Datum: centre of the load surface; x across, y along, z up.
- The load bed of a vineyard carrier: 680 kg of crates, spread out, in all weathers. At least 1,100 x 1,100 mm; the machine may be 1,350 wide.
- Three cross tubes, 50 wide and 1,200 long, are joined underneath at y 0 and ±420. They rest on the lid of the machine's body, 614 wide.
- M8 nuts for holding it down: x ±500, y ±598, in end members that may sit up to 10 mm off sideways.
- End beams stand at y ±635. Behind them, frame parts fill the space under the bed from x ±314 to ±602.
- Bolts with nuts, 15 across, stick 12 inward from the beams at x ±150, z -26.
- It lifts straight up for service, 200 machines a year.

Between two tubes the sheet spans 370 mm. Under 6.67 kN spread over the bed, 3 mm of S235 sees 0.0043 x 370² / 8 / 1.5 = 49 MPa, so plain sheet is enough and needs no ribs.

It is laser-cut and folded, 1,236 x 1,266 mm, which leaves 2 mm to each end beam. Skirts 51 mm deep stiffen the free edges. Those at the sides run the whole length. Those at the ends stop at x ±270, because the frame parts begin at 314.

Two slots in each end skirt, 36 mm wide and open below, let the deck rise past the nuts. The four holding-down holes are slots of 30 x 9 mm across the machine: an 8 mm screw can then sit 11 mm to either side, which covers the end members' 10. The rest of the deck follows: a nut has 10.5 mm to either side in its 36 mm slot, and the frame parts have 13 mm to the side skirts, of which the bend's inner radius takes 3 at the top. With slots of 22 mm and a deck 1,219 mm wide they would have only 3.5 and 4.5 mm, and miss the 10 by 6.5 and 5.5. The slots' tops are square, because a round one at the same height would catch a nut that sits 10 mm off.

The tubes are welded on before powder coating.

The model, in FreeCAD:

```python
"""Deck. It is drawn at its height in the machine: the load surface is at z = 578."""

import math

import FreeCAD as App
import Part
from FreeCAD import Vector

SHEET = 3
DECK_W, DECK_L, DECK_Z, DECK_SKIRT = 1236, 1270, 578, 51  # wide enough for end members that sit 10 off sideways
DECK_GAP, END_SKIRT_X, DECK_SLOT, DECK_SLOT_PITCH = 2, 270, 30, (1000, 1196)  # it lifts out between the end beams
BEAM_Y = DECK_L / 2
TRAY_BOLT_X = 150
TRAY_BOLT_Z = 552
NUT_WAY = 36  # a nut is 15 across, and may sit 10 off to either side
CLEAR = {3: 3.4, 4: 4.5, 5: 5.5, 6: 6.6, 8: 9, 10: 11, 12: 13.5, 16: 16.5}
X, Y, Z = Vector(1, 0, 0), Vector(0, 1, 0), Vector(0, 0, 1)
SIDES = (1, -1)


def mirrored(half):
    """An outline from its right half."""
    return [*half, *[(-p[0], p[1]) for p in reversed(half)]]


def flange(edge, half_length, turn, t, flat, corner):
    """A bend of inner radius t and its flange, down from the sheet's edge at +x, then turned about z."""
    centre = Vector(edge, -half_length, DECK_Z - 2 * t)

    def at(dx, dz):
        return centre + X * dx + Z * dz

    def bend(r, start, end):
        return Part.Arc(start, at(r * math.sqrt(0.5), r * math.sqrt(0.5)), end).toShape()

    section = Part.Wire([
        bend(2 * t, at(0, 2 * t), at(2 * t, 0)),
        Part.LineSegment(at(2 * t, 0), at(2 * t, -flat)).toShape(),
        Part.LineSegment(at(2 * t, -flat), at(t, -flat)).toShape(),
        Part.LineSegment(at(t, -flat), at(t, 0)).toShape(),
        bend(t, at(t, 0), at(0, t)),
        Part.LineSegment(at(0, t), at(0, 2 * t)).toShape(),
    ])
    leaf = Part.Face(section).extrude(Y * (2 * half_length))
    low = centre.z - flat
    corners = [e for e in leaf.Edges if abs(e.CenterOfMass.z - low) < 0.01 and abs(e.Length - t) < 0.01]
    return leaf.makeFillet(corner, corners).rotated(Vector(), Z, turn)


def slot(centre, length, width, depth):
    """A slot along x, cut upward from its centre."""
    r, s = width / 2, (length - width) / 2
    wire = Part.Wire([
        Part.LineSegment(centre + Vector(-s, -r, 0), centre + Vector(s, -r, 0)).toShape(),
        Part.Arc(centre + Vector(s, -r, 0), centre + Vector(s + r, 0, 0), centre + Vector(s, r, 0)).toShape(),
        Part.LineSegment(centre + Vector(s, r, 0), centre + Vector(-s, r, 0)).toShape(),
        Part.Arc(centre + Vector(-s, r, 0), centre + Vector(-s - r, 0, 0), centre + Vector(-s, -r, 0)).toShape(),
    ])
    return Part.Face(wire).extrude(Z * depth)


def opening(corner, width, height, depth, radius):
    """A rounded rectangle in x and z, extruded toward +y."""
    box = Part.makeBox(width, depth, height, corner)
    return box.makeFillet(radius, [e for e in box.Edges if e.BoundBox.YLength > depth / 2])


x, y, z = DECK_W / 2 - 2 * SHEET, BEAM_Y - DECK_GAP, DECK_Z - SHEET
fold, relief = y - 2 * SHEET, END_SKIRT_X + 4

points = mirrored([(relief, -fold), (relief, -y), (x, -y), (x, y), (relief, y), (relief, fold)])
sheet = Part.makePolygon([Vector(px, py, z) for px, py in points + points[:1]])
deck = Part.Face(sheet).extrude(Z * SHEET)

flanges = []
for turn in (0, 180):
    flanges.append(flange(x, y, turn, SHEET, DECK_SKIRT - 2 * SHEET, 6))
    flanges.append(flange(fold, END_SKIRT_X, turn + 90, SHEET, DECK_SKIRT - 2 * SHEET, 6))
deck = deck.multiFuse(flanges).removeSplitter()

cuts = []
way_height = DECK_SKIRT + 22
way_z = TRAY_BOLT_Z - DECK_SKIRT / 2 - way_height / 2
for way_y in (-y, y - SHEET):  # open below, so that it lifts off past the nuts on the end beams
    for i in SIDES:
        corner = Vector(i * TRAY_BOLT_X - NUT_WAY / 2, way_y, way_z)
        cuts.append(opening(corner, NUT_WAY, way_height, SHEET, 3))
for i in SIDES:
    for j in SIDES:
        centre = Vector(i * DECK_SLOT_PITCH[0] / 2, j * DECK_SLOT_PITCH[1] / 2, z)
        cuts.append(slot(centre, DECK_SLOT, CLEAR[8], SHEET))
deck = deck.cut(cuts).removeSplitter()

result = deck
Part.show(result)
```
